- Carries the drive from a wheel in the middle of a toy robot to a pinion at each side.
- Datum: the middle of the wheel.
- Wheel: hexagon bore 2.54 mm across flats, with plastic ribs that crush on the shaft from 3.5 mm on one side to 1.1 mm on the other.
- Housing holes: 3.4 mm round, out to 11.5 mm each side; the shaft mustn't touch them.
- Pinions: centred 32.5 mm each side, hexagon bores 2.58 mm across flats gripping 3.2 mm each way from their middles. Their hubs end at 39.5 mm, with 3.2 mm round mouths.
- A child pushes the pinions on blind, inside closed cases.
- Torque: 15 mN m rated, 60 mN m stalled, at worst all to one side; 133 rpm.
- Toy use, so no lead. 100,000 a year.

Three hexagon bores call for hexagon stock, 2.5 mm across flats. It is drawn to size, so the shaft needs only sawing, chamfering and zinc plating, with no flats to mill. The steel is C10C, a grade without lead.

The full stall torque on one side gives 60/(π × 2.5³/16) ≈ 20 MPa, taking only the circle inside the hexagon. Over the 31 mm from the wheel to a pinion the shaft twists less than 0.4°, so both sides stay in step.

The corners measure 2.9 mm and clear the 3.4 mm holes. At 80 mm long, the shaft fills both pinions' grips and ends 0.5 mm past their hubs.

Each end is chamfered at 45°, 0.54 mm at the corners, down to a 1.8 mm tip, which finds the 3.2 mm mouth and then lets the hexagon turn into place.

CAD program (OpenSCAD, mm):

```openscad
// Drive shaft.

$fn = 96;

shaft_af = 2.5;
shaft_l = 80;
shaft_tip_d = 1.8;
shaft_lead = 0.6;

module hexagon(across_flats) {
    circle(d = across_flats / cos(30), $fn = 6);
}

// A plain round along z, with a lead-in at each end.
module rod(diameter, length, lead) {
    radius = diameter / 2;
    end = length / 2;
    rotate_extrude()
        polygon([
            [0, -end],
            [radius - lead, -end],
            [radius, -end + lead],
            [radius, end - lead],
            [radius - lead, end],
            [0, end]
        ]);
}

module drive_shaft() {
    intersection() {
        linear_extrude(shaft_l, center = true)
            hexagon(shaft_af);
        rod(shaft_tip_d + 2 * shaft_lead, shaft_l, shaft_lead);
    }
}

drive_shaft();
```
